A sprung latch slides up and down in a pocket at the rear of a robot vacuum's ABS dust bin. This part covers the pocket for good and keeps the latch in. In mm from the latch's centreline (x), its rear face (y, rearward) and the bin's rim (z).

- Pocket: x ±13.1, y −10.6 to 0.7.
- Latch: 25 wide, y −10 to 0, pushed up with 2.4 N; its body must stop at the rim. Its hook, 12 wide, y −3.8 to 0, passes upward.
- With the bin home, the hook is pushed forward. Worst case: the robot, 27 N, is lifted by its bin.
- The rear wall behind the pocket has a thumb opening 21 wide at the rim. The wall's outside is an arc of radius 163.2 about y −160.
- The bin's lid leaves free x ±14.2 from y −11.7 rearward. Its underside lies at z 1.4; the gasket below it ends at y −12.4. Ceiling: z 3.9.
- 60,000 a year.

The pocket must be open while latch and spring go in, then closed for life. ABS on an ABS bin can be welded by ultrasound in a second or so, with no screws in a rim under 3 mm wide; that settles the material, and the part is injection moulded.

It is a flat plate, 2 thick and 28 wide, that overlaps the pocket by 0.9 at the sides and front and follows the bin's arc behind. A slot of 12.6 × 4.2 passes the hook. Its front edge stands 0.1 ahead of the hook, so a pull on the bin goes from the hook into this edge and not into the slender latch below: 27 N on 12 × 2 mm is 1.1 MPa.

Underneath, a rib 20.4 long and 1.5 deep drops into the thumb opening and locates the cap sideways for welding. The weld also needs something that melts first: with flat on flat, the heat would spread over the whole overlap and fuse it only in patches. So pointed ridges 0.3 high and 0.6 wide run under the side and front edges, their crests 0.4 in from them. That leaves 0.5 from crest to pocket, so the rib's sideways play of 0.3 can't take a crest off the rim. The gate goes low on the front edge, below z 1.2: there its stub, 0.6 at most, lies under the lid and has 0.9 to the gasket. Higher up, the lid's edge is only 0.2 away.

The model, in FreeCAD:

```python
"""Latch cap, drawn where it sits in the robot: the brief's origin lies at y = 160, z = 66.1."""

import math

import FreeCAD as App
import Part
from FreeCAD import Vector

THIN = 2  # small housings
BODY_R = 164
RIM_R = 163.2
LATCH_W = 25
LATCH_Y = (150, 160)
CAP_X, CAP_Y = LATCH_W / 2 + 1.5, LATCH_Y[0] - 1.5


def block(x0, x1, y0, y1, z0, z1):
    return Part.makeBox(x1 - x0, y1 - y0, z1 - z0, Vector(x0, y0, z0))


def ridge(x0, x1, y0, y1, z0, z1, angle):
    """A drafted block whose outline lies at z0: it narrows on its way down to z1."""
    inset = (z0 - z1) * math.tan(math.radians(angle))
    # a wedge narrows along +y: turn that way down
    wedge = Part.makeWedge(x0, -z0, y0, y0 + inset, x0 + inset,
                           x1, -z1, y1, y1 - inset, x1 - inset)
    return wedge.rotated(Vector(0, 0, 0), Vector(1, 0, 0), -90)


top = 66.1
cap = block(-CAP_X, CAP_X, CAP_Y, BODY_R, top, top + THIN)
cap = cap.common(Part.makeCylinder(RIM_R, THIN, Vector(0, 0, top)))

locator = block(-LATCH_W / 2 + 2.3, LATCH_W / 2 - 2.3, LATCH_Y[1] + 0.9, LATCH_Y[1] + 2.5, top - 1.5, top)  # locates it in the thumb's window
# ridges for the weld, drawn as moulded: they melt into the bin's rim
front = ridge(0.1 - CAP_X, CAP_X - 0.1, CAP_Y + 0.1, CAP_Y + 0.7, top, top - 0.3, 42)
right = ridge(CAP_X - 0.7, CAP_X - 0.1, CAP_Y + 0.9, LATCH_Y[1] + 2, top, top - 0.3, 42)
left = ridge(0.1 - CAP_X, 0.7 - CAP_X, CAP_Y + 0.9, LATCH_Y[1] + 2, top, top - 0.3, 42)
cap = cap.multiFuse([locator, front, right, left])
cap = cap.cut(block(-6.3, 6.3, LATCH_Y[1] - 3.9, LATCH_Y[1] + 0.3, top, top + THIN))  # the loaded latch bears on the front edge

result = cap.removeSplitter()
Part.show(result)
```
